We need 400 cable fittings a year, two for each crawler. Each passes a 4 mm polyurethane-jacketed cable through the wall of a dry housing and keeps out sewage at 50 m, 0.49 MPa. The cable is bonded in with poured resin over 11 mm of its length.

The same fitting serves two places. Measured inward from the wall's wet face:

- A plain 12.3 mm hole through 5.5 mm of aluminium, with an M12 x 1 nut, 3 thick, behind it.
- An M12 x 1 thread through 6 mm of aluminium, with no nut.

In both, a bonded seal of 12.7 x 18 lies on the wet face and is 1.3 thick when squeezed. The cable flexes just outside the fitting as an arm moves. A spanner reaches it only from the wet side.

The wall with the nut sets the length: 1.3 of seal, 5.5 of wall and 3 of nut make 9.8, so the stem is 10 long. Under the head it has a collar of 12.4, 1 long, and below that a relief of 10.7, 1.6 long. The M12 x 1 thread ends at the relief, which lets the head come down squarely on the seal.

The collar centres the seal. Round a bare relief the seal would have (12.7 - 10.7) / 2 = 1.0 of play, and could slip until its lip hung over the edge of the hole. The collar leaves it 0.15. The stem has as much in the 12.3 hole, whose edge lies 0.2 inside the seal's bore, so at worst the lip overhangs by 0.15 + 0.15 - 0.2 = 0.1. The collar ends 0.3 short of the wall, and 4.7 of thread still holds in the 6 mm wall.

The fitting stands in sewage, so it is turned from 316. Its head is 4 thick and milled to a 17 mm hexagon for the spanner.

The 6.5 bore leaves 1.25 of resin all round the cable. Water pushes on that plug with 0.49 x 33 = 16 N, which 11 mm of bond holds at 0.07 MPa. A 1.5 chamfer opens the bore on the wet side, so the moving cable meets no sharp edge there.

CAD program (CadQuery, mm):

```python
"""Penetrator. z = 0 is the underside of the head and z rises toward the wet side; the wall's wet face lies at z = -1.3."""

import math
import cadquery as cq

HEX_PLAY = 0.05
# rows of (diameter, z) or (diameter, z, chamfer), z rising
# the collar under the head centres the bonded seal and ends short of the wall
PENETRATOR_OUTSIDE = [(12, -10, 0.6), (12, -2.6), (10.7, -2.6), (10.7, -1), (12.4, -1), (12.4, 0), (19, 0), (19, 4, 0.6)]
PENETRATOR_INSIDE = [(6.5, -10, 0.4), (6.5, 4, 1.5)]
PENETRATOR_HEX = 17


def turn(outside, inside):
    """A turned piece, with its chamfers."""
    rows = outside + inside[::-1]
    body = (
        cq.Workplane("XZ")
        .polyline([(row[0] / 2, row[1]) for row in rows])
        .close()
        .revolve(360, (0, 0, 0), (0, 1, 0))
    )
    for d, z, size in [row for row in rows if len(row) > 2]:
        body = (
            body.edges("%CIRCLE")
            .filter(lambda e: abs(e.radius() - d / 2) < 1e-4 and abs(e.Center().z - z) < 1e-4)
            .chamfer(size)
        )
    return body


def mill_hexagon(body, flats, start, end):
    waste = (
        cq.Workplane("XY", origin=(0, 0, start))
        .circle(1.3 * flats / 2)
        .polygon(6, (flats - HEX_PLAY) / math.cos(math.pi / 6))
        .extrude(end - start)
    )
    return body.cut(waste)


penetrator = turn(PENETRATOR_OUTSIDE, PENETRATOR_INSIDE)
result = mill_hexagon(penetrator, PENETRATOR_HEX, 0, PENETRATOR_OUTSIDE[-1][1])
```
